Design the hard housing that keeps bending and knocks off the battery of a sensor glove. It sits on the palm side of a padded wrist cuff.

Datum: middle of the cell's front end, on its underside; y up the arm, z away from the wrist.

- Pouch cell: 30 wide, 37 long, 8 mm thick; allow 0.8 mm for swelling and a squeezed foam pad.
- Two leads, 1.4 mm thick, start at the cell's rear end and leave on the +x side.
- Cuff face below: an oval cone, 70 × 61 mm at its front and 1.19 times larger 60 mm behind. The datum lies 19 mm from the front, where the face looks 136° round from the back of the wrist toward the thumb.
- The cuff ends 41 mm behind the datum.
- A flat lid is held by two M2 screws at x ±18.5, y 19.25, in brass inserts 3 mm across and 4 mm long.
- The cuff's face is knit cloth over foam.
- A resting wrist presses the lid with 50 N. Ten a year.

A flat cell on a curved cuff needs a floor that is flat above and hollow below. Laser-sintered PA12 gives that shape without a mould, and at ten a year a mould is out of reach. The floor is 1.2 mm thick along its middle and thickens toward both sides as the cuff falls away.

The room inside is 31 × 38 × 8.8 mm, so the cell has 0.5 mm on every side and its swelling height. Behind it a narrower bay gives the leads space, beside a shoulder that stops the cell. They leave through a notch in the rim, 1.4 mm wide and 2.8 mm deep, one above the other, and the lid shuts them in.

Cloth over foam can't hold a screw, so the case is sewn on. A thin flange follows the cuff and has eight 1.5 mm eyes.

The inserts sit in 6 mm ears outside the walls, which leaves 1.5 mm of nylon between each insert and the cell. Their holes are 5.5 mm deep, 1.5 mm more than the inserts. They are 2.7 mm wide, 0.3 mm narrower than the inserts. In a hole of 3 mm an insert that is set hot finds no nylon to bite into and can turn or pull out with its screw.

CAD program (CadQuery, mm):

```python
"""Cell case."""

import math
import cadquery as cq

PLAY = 0.05
LEAD_D = 1.4
CUFF_A, CUFF_B, CUFF_L, CUFF_FLARE = 35, 30.5, 60, 1.19  # outer half axes at the front, length, size at the rear over that
CELL_W = 30
CELL_L = 37
CELL_T = 8
CELL_AT, CELL_PLAY, CELL_SWELL, LEAD_ROOM = (136, 19), 0.5, 0.8, 2
CASE_WALL = 1.2
CASE_FLANGE = 4
CASE_EYE = 1.5
CASE_W, CASE_L, CASE_H = CELL_W + 2 * (CELL_PLAY + CASE_WALL), CELL_L + CELL_PLAY + LEAD_ROOM + 2 * CASE_WALL, CELL_T + CELL_SWELL
INSERT_D = 3
INSERT_GRIP = 0.3  # the holes are this much narrower than the inserts, whose knurls melt into the nylon
INSERT_HOLE = 5.5
BOSS_D = 6
LEAD_IN = 0.3


def sin(degrees):
    return math.sin(math.radians(degrees))


def cos(degrees):
    return math.cos(math.radians(degrees))


def outline(ring):
    """A closed line through a ring of points, in quarters that meet at a slight corner, which keeps a loft from twisting."""
    quarter, ring = len(ring) // 4, [ring[-1], *ring, *ring[:2]]
    slope = lambda k, ahead: (ring[k + 1] - ring[k]) * ahead + (ring[k] - ring[k - 1]) * (1 - ahead)
    return cq.Wire.assembleEdges([
        cq.Edge.makeSpline(ring[k:k + quarter + 1], tangents=[slope(k, 0.51), slope(k + quarter, 0.49)],
                           parameters=list(range(quarter + 1)), scale=False)
        for k in range(1, 4 * quarter, quarter)])


def on_cuff(angle, y, out=0):
    """A point out beyond the cuff's face, y from its front edge, in the cuff's frame; the angle is that of the face."""
    size = (1 + (CUFF_FLARE - 1) * y / CUFF_L) / math.hypot(CUFF_A * sin(angle), CUFF_B * cos(angle))
    return cq.Vector((CUFF_A ** 2 * size + out) * sin(angle), y, -(CUFF_B ** 2 * size + out) * cos(angle))


def cell_frame():
    """Under the cell's front end: y along the cuff, z outward."""
    angle, y = CELL_AT
    along, side = on_cuff(angle, y + 1) - on_cuff(angle, y), cq.Vector(-cos(angle), 0, -sin(angle))
    return cq.Plane(origin=on_cuff(angle, y, CASE_WALL), xDir=side, normal=side.cross(along))


def cuff_form(frame, out):
    return cq.Solid.makeLoft([
        outline([frame.toLocalCoords(on_cuff(angle, y, out)) for angle in range(-45, 315, 10)])
        for y in (-10, CUFF_L + 10)])


CASE_MIDDLE = (CELL_L + LEAD_ROOM - CELL_PLAY) / 2
LID_SCREWS = [(side * (CASE_W / 2 + BOSS_D / 2 - CASE_WALL), CASE_MIDDLE) for side in (-1, 1)]
CASE_EYES = [(side * (CASE_W + CASE_FLANGE) / 2, CASE_MIDDLE + k * CASE_L / 4) for side in (-1, 1) for k in (-1.5, -0.5, 0.5, 1.5)]
LEAD_EXIT = (CASE_W / 2, CELL_L + LEAD_ROOM / 2 - 0.2, CASE_H - LEAD_D)


def case_outline():
    middle = cq.Workplane("XY", origin=(0, CASE_MIDDLE, 0))
    bosses = middle.slot2D(2 * LID_SCREWS[1][0] + BOSS_D, BOSS_D).extrude(CASE_H, both=True)
    return (
        cq.Workplane("XY", origin=(0, CASE_MIDDLE, 0))
        .box(CASE_W, CASE_L, 2 * CASE_H)
        .edges("|Z").fillet(CASE_WALL + CELL_PLAY)
        .union(bosses)
    )


cuff, over = cuff_form(cell_frame(), 0), cuff_form(cell_frame(), CASE_WALL + PLAY)

flange = (
    cq.Workplane("XY", origin=(0, CASE_MIDDLE, -CASE_H))
    .box(CASE_W + 2 * CASE_FLANGE, CASE_L - 2 * CASE_WALL, 2 * CASE_H)
    .edges("|Z").fillet(CASE_FLANGE / 2)
    .faces(">Z").workplane(origin=(0, 0, 0))
    .pushPoints(CASE_EYES).hole(CASE_EYE)
)
case = flange.intersect(cq.Workplane(obj=over)).union(case_outline()).cut(cq.Workplane(obj=cuff))

for width, length in ((CASE_W - 2 * CASE_WALL, CELL_L + 2 * CELL_PLAY), (0.7 * CASE_W, CASE_L - 2 * CASE_WALL)):  # the cell's room, and the leads' beside a shoulder
    case = case.cut(
        cq.Workplane("XY", origin=(CASE_W / 2 - CASE_WALL - width, -CELL_PLAY, 0))
        .box(width, length, CASE_H, centered=False)
        .edges("|Z").fillet(CELL_PLAY)
    )

case = case.cut(cq.Workplane("XY", origin=LEAD_EXIT).box(4 * CASE_WALL, LEAD_D, 2 * LEAD_D))  # the lid shuts both leads in here

# Holes for heat-set inserts, with a lead-in
case = (
    case.faces(">Z").workplane(origin=(0, 0, 0))
    .pushPoints(LID_SCREWS)
    .cskHole(INSERT_D - INSERT_GRIP, INSERT_D - INSERT_GRIP + 2 * LEAD_IN, 90, depth=INSERT_HOLE)
)

result = case
```
